- One of two uprights, 220 mm apart between middles, that hang a gripper's main beam from its head plate.
- Datum: middle of the top end; distances run down.
- Top: the head plate, held by four M8 screws at ±13 and ±39 mm across the width.
- Bottom, at 380 mm: an aluminium beam 100 mm wide, welded on. Its edges are rounded, which leaves the middle 68 mm flat.
- Inner face: a crossbar with four M8 threads at ±56 mm, 23 and 47 mm down, screwed from outside.
- Cable clips with M8 studs: one on the inner face at 180 mm, one on the side edge at 270 mm.
- An air cylinder swings past the inner face, 17 mm from it and down to about 350 mm.
- Load on the pair: 160 kg, with up to 2.6 kN sideways in any direction.
- Dusty hall.
- 800 a year.

The part is milled from flat bar: 6061-T6, 140 × 50 mm, sawn to 380 and taken down to 20 mm above a foot. It weighs 3.1 kg, and 4 kg of each bar goes into chips. The alloy welds to the beam and keeps the gripper light.

Sideways force across the thin direction decides the section. Each plate takes 1.3 kN and bends as if held at both ends: 1.3 kN × 190 mm over 9,300 mm³ is 27 MPa in the bar. The weld has only the beam's 68 mm flat. Under a plain 20 mm end that is 4,530 mm³ and 54.5 MPa. Softened 6061 yields at about 110 MPa and bears a single peak. But the force reverses as the arm swings, and a range of 109 MPa is about four times the 25 MPa or so that a fillet weld in aluminium stands for two million cycles: a plain end can crack. So the lowest 25 mm is a foot 50 mm thick, 15 mm more on each face, with a 10 mm radius where the 20 mm begins. It is no higher, or it would come within 2 mm of the air cylinder. A fillet of 8 mm throat joins it to the beam along each face: 247 N m over 56 mm is 4.4 kN on 544 mm², so 8.1 MPa, a range of 16. Just above the foot the bar bears 23 MPa, a range of 46, which milled metal without a weld stands. The 140 mm width gives the crossbar's screws their spread; the 20 mm by which it overlaps the beam on each side adds nothing to the weld.

The 20 mm thickness also leaves 6 mm beside each M8 thread in the top edge; those threads are 21 mm deep. The crossbar's screw heads are sunk 9 mm into the outer face. Both clip threads are tapped directly.

The model, in build123d:

```python
"""Column plate. z runs up. The origin lies midway between the two uprights: 110 from this one's middle, and 20 above its top end.
Of the clips, only "column" and "hook" sit on this plate; the sizes of arm, link and shelf serve the others."""

from collections import namedtuple
from build123d import *

ARM_ANGLE = 142.5               # lower arm, up from level: parked at the rear end of its travel
SHOULDER_RANGE = (0, 144)
OVERRUN = 0.7                   # degrees from the end of a range to its stop
Thread = namedtuple("Thread", "pitch drill clear head sunk key")
METRIC = {3: Thread(0.5, 2.5, 3.4, 5.5, 6.5, 2.5), 4: Thread(0.7, 3.3, 4.5, 7, 8, 3), 5: Thread(0.8, 4.2, 5.5, 8.5, 10, 4),
          6: Thread(1, 5, 6.6, 10, 11, 5), 8: Thread(1.25, 6.8, 9, 13, 14, 6), 10: Thread(1.5, 8.5, 11, 16, 18, 8),
          12: Thread(1.75, 10.2, 13.5, 18, 20, 10), 16: Thread(2, 14, 17.5, 24, 26, 14), 20: Thread(2.5, 17.5, 22, 30, 33, 17),
          24: Thread(3, 21, 26, 36, 40, 19)}
Ring = namedtuple("Ring", "count size pcd start")      # a circle of screws
Pivot = namedtuple("Pivot", "bore outer width cup cage fit first length collar seal fillet gap flange plate spigot hollow ring nut nut_height pitch cap cap_ring eye")
REAR_SHANK, LINK_GAP = 84, 2    # of a link in the robot's arm: its pin's seat, and the gap beside it
REAR_PIVOT = Pivot(55, 90, 23, 17.5, 86, 0.04, 9, 64, 65, (85, 8), 1.2, REAR_SHANK + LINK_GAP, 112, 12, 0, 0, Ring(8, 8, 92, 0), 75, 14, 2, 124, Ring(6, 6, 109, 0), 66)
ARM_MID = 80                    # middle plane of the lower arm
SHELVES = [(140, 272, ARM_ANGLE - SHOULDER_RANGE[0] + OVERRUN), (570, 140, ARM_ANGLE - SHOULDER_RANGE[1] - OVERRUN)]
SHELF = (88, 228, 45)
ARM_HALF = 110
CHEEK_FAR = 409
WING_FLOOR = -56
LUG_Y = -84
FOREARM_FAR = 285
REAR_LINK_MID = LUG_Y - LINK_GAP - REAR_PIVOT.length / 2
WRIST_PLATE_T = 6
HEAD = (190, 240, 20)
COLUMN, COLUMN_TOP, SPINE_TOP = (140, 20), -HEAD[2], -400
COLUMN_Y, COLUMN_MID = HEAD[1] / 2 - COLUMN[1], (HEAD[1] - COLUMN[1]) / 2        # inner face and middle
HEAD_SCREW_X, M8_SUNK = (-39, -13, 13, 39), 9
COLUMN_FOOT, COLUMN_FOOT_FILLET = (50, 25), 10      # thickness and height: it spreads the two welds, of 8 throat, and ends below the air cylinder
YOKE_Z = -55
COLUMN_SCREW_X, YOKE_SCREW_Z = 56, 12


def near(x, y, z):
    """A face that looks to -y, with x and z in its sketch."""
    return Plane((x, y, z), x_dir=(1, 0, 0), z_dir=(0, -1, 0))


def far(x, y, z):
    return Plane((x, y, z), x_dir=(1, 0, 0), z_dir=(0, 1, 0))


def top(x, y, z):
    return Plane((x, y, z), x_dir=(1, 0, 0), z_dir=(0, 0, 1))


def front(x, y, z):
    return Plane((x, y, z), x_dir=(0, 1, 0), z_dir=(1, 0, 0))


ON_FLOOR = (Align.CENTER, Align.CENTER, Align.MIN)


def turned(profile):
    """A body of revolution about z through points (diameter, z); a third number rounds the corner."""
    section = Face(Wire.make_polygon([(d / 2, 0, z) for d, z, *_ in profile]))
    for d, z, radius in (corner for corner in profile if len(corner) == 3):
        section = section.fillet_2d(radius, [section.vertices().sort_by_distance((d / 2, 0, z))[0]])
    return Solid.revolve(section, 360, Axis.Z)


def ring_of(inside, outside, z0, z1):
    return turned([(inside, z0), (outside, z0), (outside, z1), (inside, z1)])


def drilled(d, depth, above=0):
    add(ring_of(0, d, -depth, above), mode=Mode.SUBTRACT)


def tapped(size, depth):
    """A blind thread, drilled three pitches deeper."""
    d, bottom = METRIC[size].drill, depth + 3 * METRIC[size].pitch
    add(turned([(0, 1), (size, 1), (size, -depth), (d, -depth), (d, -bottom), (0, -bottom - 0.3 * d)]), mode=Mode.SUBTRACT)


def counterbored(size, sunk, depth, above=0):
    t = METRIC[size]
    add(turned([(0, above), (t.sunk, above), (t.sunk, -sunk), (t.clear, -sunk), (t.clear, -depth), (0, -depth)]), mode=Mode.SUBTRACT)


TRUNK = 37
Clip = namedtuple("Clip", "host face height bundle through")
ARM_FAR = ARM_MID + ARM_HALF
LINK_WEB = REAR_LINK_MID - 8
TRUNK_STANDOFF = SHELVES[0][0] - SHELF[0] // 2
CLIPS = {
    "trunk": Clip("Turret", Plane((TRUNK_STANDOFF, 0, 261), x_dir=(0, 0, 1), z_dir=(-1, 0, 0)), TRUNK_STANDOFF, TRUNK, 0),
    "tub": Clip("Turret", top(30, 257, 265), 70, 23, 0),
    "arm": Clip("Lower arm", far(410, ARM_FAR, 12), 70, 23, 16),
    "cheek": Clip("Elbow cheek", far(944, CHEEK_FAR, 10), 50, 23, 0),
    "fore1": Clip("Forearm", far(380, FOREARM_FAR, 150), 170, 23, 14),
    "fore2": Clip("Forearm", far(720, FOREARM_FAR, 100).rotated((0, 9, 0)), 70, 23, 14),
    "fore3": Clip("Forearm", far(980, FOREARM_FAR, 55).rotated((0, 9, 0)), 70, 23, 14),
    "link1": Clip("Rear link", near(400, LINK_WEB, 120), 100, 35, 16),
    "link2": Clip("Rear link", near(850, LINK_WEB, 84), 100, 35, 16),
    "plate": Clip("Elbow plate", near(-260, WING_FLOOR, 180), 180, 35, 0),
    "lug": Clip("Wrist housing", Plane((-80.8, -115, -14), x_dir=(0, -1, -0.4), z_dir=(-1, 0, 0)), 50, 16, 0),
    "leads": Clip("Wrist plate", top(211, 221, WRIST_PLATE_T), 15, 11, WRIST_PLATE_T),
    "column": Clip("Column plate", Plane((0, COLUMN_Y, -200), x_dir=(0, 0, -1), z_dir=(0, -1, 0)), 100, 28, 20),
    "hook": Clip("Column plate", front(COLUMN[0] / 2, COLUMN_MID, -290), 15, 14, 0),
}


def clip_holes(host):
    for clip in CLIPS.values():
        if clip.host == host:
            with Locations(clip.face):
                if clip.through:
                    drilled(8, clip.through)
                else:
                    tapped(8, 15)


YOKE_SCREWS = [(i * COLUMN_SCREW_X, YOKE_Z + j * YOKE_SCREW_Z) for i in (-1, 1) for j in (-1, 1)]

with BuildPart() as plate:
    with Locations((0, COLUMN_MID, SPINE_TOP)):
        Box(*COLUMN, COLUMN_TOP - SPINE_TOP, align=ON_FLOOR)
        Box(COLUMN[0], *COLUMN_FOOT, align=ON_FLOOR)
    # of the four long edges at the top of the foot, the inner two
    fillet(plate.edges().filter_by(Axis.X).group_by(Axis.Z)[1].sort_by(Axis.Y)[1:3], COLUMN_FOOT_FILLET)
    with Locations(*(far(x, HEAD[1] / 2, z) for x, z in YOKE_SCREWS)):
        counterbored(8, M8_SUNK, COLUMN[1])
    with Locations(*(top(x, COLUMN_MID, COLUMN_TOP) for x in HEAD_SCREW_X)):
        tapped(8, 21)
    clip_holes("Column plate")

result = plate.part
```
